- Keep the two front legs of a drone's landing gear from spreading.
- At the bar's height the leg axes are 356 mm apart. The legs are 25 mm round and lean 7° inward toward the top.
- A two-piece clamp sits on each leg and grips a 20 mm round bar for up to 40 mm from the leg's axis.
- One M4 screw passes through each clamp and the bar, 27 mm from the leg's axis and square to the plane of the two legs.
- A hard landing puts 640 N on each leg. The foot stands 48 mm outside the leg's top and the bar sits 239 mm below that top, so about 130 N pulls along the bar. Knocks from crop and boots come on top.
- Mud, rain and liquid fertiliser.
- 1,000 a year.

With 130 N along the bar, strength decides little, and handling knocks decide the wall. A 20 × 1.5 mm tube of 6061-T6 has 87 mm² of section, so the landing load pulls it with less than 2 MPa, even across the screw holes. A solid bar would weigh more than three times as much for no gain.

The tube is sawn to 324 mm. Each end then stops 16 mm from its leg's axis. At the bar's upper edge, where the leg leans closest, that is still 2.3 mm short of the leg's skin, so that saw tolerance never pushes the legs apart.

The two 4.5 mm holes are 302 mm apart and parallel, drilled through both walls. About 8.7 mm of metal remains between each hole and the end. The clamp's screw therefore locks the bar positively and does not rely on friction. Anodising protects it from fertiliser.

The model, in CadQuery:

```python
"""Front crossbar. It lies along X with its middle at zero, and its screws run along Z.

The legs are worked out in the drone's own axes: X aft, Y across, Z up.
"""

import cadquery as cq

CLEAR = {3: 3.4, 4: 4.5, 5: 5.5, 6: 6.6}
FRAME_AT, FRAME_SLOPE = (-20, 0, 482), 11
BEAM_H = 70
BEAM_TOP = BEAM_H / 2
DECK_T = 5
DECK_Z = -BEAM_TOP - DECK_T
SKID_WALL = 1.5
BAR_D = 20
SKID_FRONT = (-320, 196, 19)
LEG_TOP = (-226, 148)
BAR_Z = 161
TEE_BOLT = 27
BAR_GAP = 16

FRAME = cq.Location(cq.Vector(*FRAME_AT), cq.Vector(0, 1, 0), -FRAME_SLOPE)


def spot(place, *point):
    return cq.Vector(*(place * cq.Location(cq.Vector(*point))).toTuple()[0])


def tee_point():
    """Where the crossbar's axis meets a leg."""
    low, high = cq.Vector(*SKID_FRONT), spot(FRAME, *LEG_TOP, DECK_Z)
    return low + (high - low) * ((BAR_Z - low.z) / (high.z - low.z))


tee_y = tee_point().y
bar_half = round(tee_y - BAR_GAP)
bolt_x = tee_y - TEE_BOLT

bar = (
    cq.Workplane("YZ")
    .circle(BAR_D / 2)
    .circle(BAR_D / 2 - SKID_WALL)
    .extrude(bar_half, both=True)
    .copyWorkplane(cq.Workplane("XY"))
    .pushPoints([(-bolt_x, 0), (bolt_x, 0)])
    .circle(CLEAR[4] / 2)
    .extrude(BAR_D / 2, both=True, combine="cut")
)

result = bar
```
